- Shaft of a captive thumbscrew that pulls a plug into a network switch.
- Datum: the plug's rear seat, on which the grip bears; distances run forward unless stated.
- Switch: M3 x 0.5 thread, starting at 54.65 and reached through a 3.5 hole. At least 4 mm must engage, point included.
- Plug: bore 2.7 at its narrowest, opening to 3.35 from 41.75 to its front end at 47.35. The shaft goes in from the front.
- Grip, behind the datum: 2.6 hole to 4.5, M2.5 thread from there to 10.8, then a 118 degree drill point, on which the shaft bottoms at 12.
- Motion: turns, and slides back until clear of the switch's thread, but must not come out under a 100 N pull.
- Load: 0.6 N m, about 1,000 N of tension.
- Number: 800,000 a year.

Long, thin and threaded at both ends, this suits cold heading and thread rolling. The steel is 23MnB4, hardened and nickel plated. Hardness matters at the M2.5 tail: on its 1.95 mm core, 0.6 N m makes about 410 MPa of shear, and 1,000 N adds 335 of tension. Together they come to as much as 790 MPa, so the shaft must be hardened to property class 10.9, which yields at 940; 8.8 yields at 640.

The shaft is 71 mm long. With 12 in the grip it reaches 59 ahead of the seat, so 4.35 mm of thread engage.

A plain collar 3.2 across, from 7.8 to 8.8 behind the tip, slides back into the 3.35 bore and stops at its step after 8.5 mm. The tip then clears the switch's thread by about 4.1 mm. A cone behind the collar matches the step.

The shank is 2.5 mm and runs 4 mm into the grip's plain hole, which keeps bending off the tail's thread. The tail ends in a 1.9 mm point with the drill's own angle, so it seats on a cone and not on an edge.

The part in CadQuery (millimetres):

```python
"""Screw shaft. The tip is at z = 0 and z runs back toward the grip; with the screw home, the plug's rear seat is at z = 59."""

import math
import cadquery as cq

THREAD_D, THREAD_PITCH, THREAD_L, POINT = 3, 0.5, 7, 0.4
BLANK_D = THREAD_D - 0.65 * THREAD_PITCH
CATCH_D, CATCH_SPAN = 3.2, (7.8, 8.8)  # the plain collar that keeps the screw captive
SHANK_D, SHAFT_L = 2.5, 71
GRIP_SEAT = 12
TAIL_D = 2.5
TAIL_PITCH = 0.45
TAIL_SPAN = (5, 10)
TAIL_BLANK = TAIL_D - 0.65 * TAIL_PITCH
DOG_D, DOG_TIP = 1.9, 0.8  # the shaft's point, which bottoms in the grip
DRILL_SLOPE = math.tan(math.radians(31))


def shaft_section(thread, tail):
    """Tip, collar, shank and tail, with these diameters over its two threads."""
    blank, catch, shank, root, dog = BLANK_D / 2, CATCH_D / 2, SHANK_D / 2, TAIL_BLANK / 2, DOG_D / 2
    (start, end), (first, last) = CATCH_SPAN, (SHAFT_L - GRIP_SEAT + z for z in TAIL_SPAN)
    return [
        (0, 0), (THREAD_D / 2 - POINT, 0), (thread / 2, POINT), (thread / 2, THREAD_L), (blank, THREAD_L),
        (blank, start), (catch, start), (catch, end), (shank, end + (catch - shank) * DRILL_SLOPE),
        (shank, first - 1), (root, first - 0.7), (root, first), (tail / 2, first), (tail / 2, last - 0.3), (dog, last),
        (dog, SHAFT_L - (dog - DOG_TIP / 2) * DRILL_SLOPE), (DOG_TIP / 2, SHAFT_L), (0, SHAFT_L)]


shaft = (
    cq.Workplane("XZ")
    .polyline(shaft_section(THREAD_D, TAIL_D))
    .close()
    .revolve(360, (0, 0, 0), (0, 1, 0))
)

result = shaft
```
